We need a shaft for the change gears of a milling machine's feed drive, 150 a year. It runs in two ball bearings of 15 mm bore and 9 mm width, whose inner faces are 258 mm apart. Take the rear one's inner face as zero. A sleeve with three gears, 47 mm long and with a 6 x 18 x 22 splined bore, drives the shaft. It slides between 169 mm, where the shaft must stop it, and the front bearing at 258 mm. The shaft in turn drives a 72-tooth wheel of module 1.5 at a ratio of 4:1. That wheel lies between 106 and 116 mm, on an axis 67.5 mm away. An overload clutch behind the wheel slips at 15 N m, so the shaft never carries more than 15 / 4 = 3.75 N m. It turns at up to 935 rpm, in oil.

A 4:1 ratio to 72 teeth calls for a pinion of 18. Its tooth roots lie only 11.6 mm from the axis. On a 20 mm shaft the keyway of a separate pinion would reach 12.8 mm and cut through them, so the teeth are hobbed on the shaft itself. The shaft beside them is 20 mm thick, less than the 23.25 mm root circle, and the hob runs out freely.

At 3.75 N m the teeth carry 3.75 / 0.0135 = 280 N, and their roots about 280 / (10 x 1.5 x 0.31) = 60 N/mm2. Case-hardened 16MnCr5 is there mainly for wear, on the teeth and on the spline.

At 169 mm the 20 mm shaft ends in a shoulder, which stops the sleeve's 18 mm bore. The spline's ribs begin 4 mm further on, to let a small end mill run out (a 50 mm disc cutter would reach 8 mm and cut into the shoulder), and have 0.04 mm of play in diameter.

The shaft is turned between centres, splined, hobbed, hardened and ground.

CAD program (CadQuery, mm):

```python
"""Third shaft, along z. Its z = 0 lies 105 mm in front of the brief's zero, the rear bearing's inner face."""

import math
import cadquery as cq

RUN = 0.04
SEAT = 0.011  # k5 to m5, under ball bearings
BACKLASH = 0.05  # of the module, off each tooth
FEED_INNER = 153
TUB_FLOOR = -105
WHEEL_PLANE = 1
MID_GEARS = {73: 13, 45: 45, 60: 77, 18: 109, 37: 141}  # teeth: where each gear on the shaft that drives the sleeve begins, in z
SPLINE_22 = (6, 18, 22, 5)
FLANK_PLAY = 0.12


def polar(r, degrees):
    return (r * math.cos(math.radians(degrees)), r * math.sin(math.radians(degrees)))


def stepped(start, steps, edge=0.5):
    """A shaft from start through (diameter, end of that step), with both ends chamfered."""
    profile, z = [], start
    for d, end in steps:
        profile += [(d / 2, z), (d / 2, end)]
        z = end
    first, last = steps[0][0] / 2, steps[-1][0] / 2
    points = [(0, start), (first - edge, start), (first, start + edge), *profile[1:-1], (last, z - edge), (last - edge, z), (0, z)]
    return cq.Workplane("XZ").polyline(points).close().revolve(360, (0, 0), (0, 1))


def tooth_half(module, teeth, radius, backlash):
    """Half the angle, in degrees, that a 20 degree involute tooth spans at radius."""
    pitch, pressure = module * teeth / 2, math.radians(20)
    roll = math.acos(min(1, pitch * math.cos(pressure) / radius))
    return math.degrees((math.pi * module / 2 - backlash) / (2 * pitch) + math.tan(pressure) - pressure - math.tan(roll) + roll)


def spur(module, teeth, span):
    """A spur wheel; a tooth lies on +x."""
    pitch = module * teeth / 2
    root, tip = pitch - 1.25 * module, pitch + module
    foot = max(root, pitch * math.cos(math.radians(20)))
    radii = [foot + (tip - foot) * share for share in (0, 0.12, 0.35, 0.65, 1)]
    flank = [(r, tooth_half(module, teeth, r, BACKLASH * module)) for r in radii]
    wide, step = flank[0][1], 360 / teeth

    wheel = cq.Workplane("XY", origin=(0, 0, span[0])).moveTo(*polar(root, -wide))
    for a in (k * step for k in range(teeth)):
        rising = [polar(r, a - half) for r, half in flank]
        falling = [polar(r, a + half) for r, half in reversed(flank)]
        if foot > root:
            wheel = wheel.lineTo(*rising[0])
        wheel = (
            wheel.spline(rising[1:], includeCurrent=True)
            .threePointArc(polar(tip, a), falling[0])
            .spline(falling[1:], includeCurrent=True)
        )
        if foot > root:
            wheel = wheel.lineTo(*polar(root, a + wide))
        wheel = wheel.threePointArc(polar(root, a + step / 2), polar(root, a + step - wide))
    return wheel.close().extrude(span[1] - span[0])


def milled_spline(size, span):
    """The ribs of a spline shaft, with flat roots between them."""
    count, minor, major, width = size
    root, tip = (minor - RUN) / 2, (major - RUN) / 2
    side, step = (width - FLANK_PLAY) / 2, 360 / count
    wide, narrow = (math.degrees(math.asin(side / r)) for r in (root, tip))

    ribs = cq.Workplane("XY", origin=(0, 0, span[0])).moveTo(*polar(root, -wide))
    for a in (k * step for k in range(count)):
        ribs = (
            ribs.lineTo(*polar(tip, a - narrow))
            .threePointArc(polar(tip, a), polar(tip, a + narrow))
            .lineTo(*polar(root, a + wide))
            .lineTo(*polar(root, a + step - wide))
        )
    return ribs.close().extrude(span[1] - span[0])


THIRD_SPLINE = (MID_GEARS[60] - 13, FEED_INNER)
CUTTER_RELIEF = 4
THIRD_PINION = (WHEEL_PLANE, WHEEL_PLANE + 10)

start = THIRD_SPLINE[0]
shaft = (
    stepped(TUB_FLOOR - 9, [(15 + SEAT, TUB_FLOOR), (20, start), (17.2, FEED_INNER), (15 + SEAT, FEED_INNER + 9)])
    .union(spur(1.5, 18, THIRD_PINION))
    .union(milled_spline(SPLINE_22, (start + CUTTER_RELIEF, FEED_INNER)))
)

result = shaft
```
